Between the two bearings of a mower's track wheel, a ring keeps the inner rings apart while the axle bolt clamps them. The inner rings stand 7 mm apart on a 19.98 mm seat and measure 28.6 mm outside; the seals begin beyond that. The corners of the inner rings' bores are rounded by 1 to 1.5 mm. The wheel holds the outer rings 7 mm apart too. A retaining ring in the wheel reaches inwards to a radius of 19 mm in the same gap and turns with the wheel. The M12 axle bolt can clamp the stack with 40 kN. Some water may get in. With six wheels on each of 600 machines, 3,600 are wanted a year.

Clamping force and the bearing seals fix the ring's section. An outside diameter of 26 mm stays within the inner rings' faces, so it cannot rub on a seal, and it leaves 6 mm to the turning retaining ring. The bore of 20.5 mm is loose on the seat: the faces do the work, and the bore needs no close tolerance.

With 0.4 mm chamfers on the outer edges, the end face reaches out to 25.2 mm. It bears only where the inner rings' rounded corners end, from 22 mm outwards at best and from 23 mm at worst, on 119 to 83 mm². At 40 kN that is 337 to 480 MPa on the face, and 199 MPa in the ring's full section of 201 mm². A clamped face can bear more than the yield point, because the steel around it holds it in: handbooks on bolted joints allow about 490 MPa on S235 and about 630 MPa on C45. S235 would have next to nothing in hand, so the ring is cold-drawn C45, which yields at about 400 MPa. It is zinc-plated against the water.

It is turned from bar and both ends are faced, because ends out of parallel would tilt the inner rings. The length is 7 mm, equal to the gap between the outer rings, so that tightening the bolt puts no side load on the balls. A short ring would let the bolt squeeze the bearings together, so the length is held between 7.00 and 7.05 mm, plating included.

The part in FreeCAD (millimetres):

```python
"""Bearing spacer."""

import FreeCAD as App
import Part
from FreeCAD import Vector

BEARING = (20, 47, 14)
BEARING_Z = (-19, 2)
SLEEVE_D = 26
RING_PLAY = 0.5
RING_EDGE = 0.4
SPACER_L = BEARING_Z[1] - BEARING_Z[0] - BEARING[2]
length = SPACER_L

ring = Part.makeCylinder(SLEEVE_D / 2, length)
ring = ring.cut(Part.makeCylinder((BEARING[0] + RING_PLAY) / 2, length))
rims = [e for e in ring.Edges
        if isinstance(e.Curve, Part.Circle) and abs(e.Curve.Radius - SLEEVE_D / 2) < 1e-6]
ring = ring.makeChamfer(RING_EDGE, rims)

result = ring
Part.show(result)
```
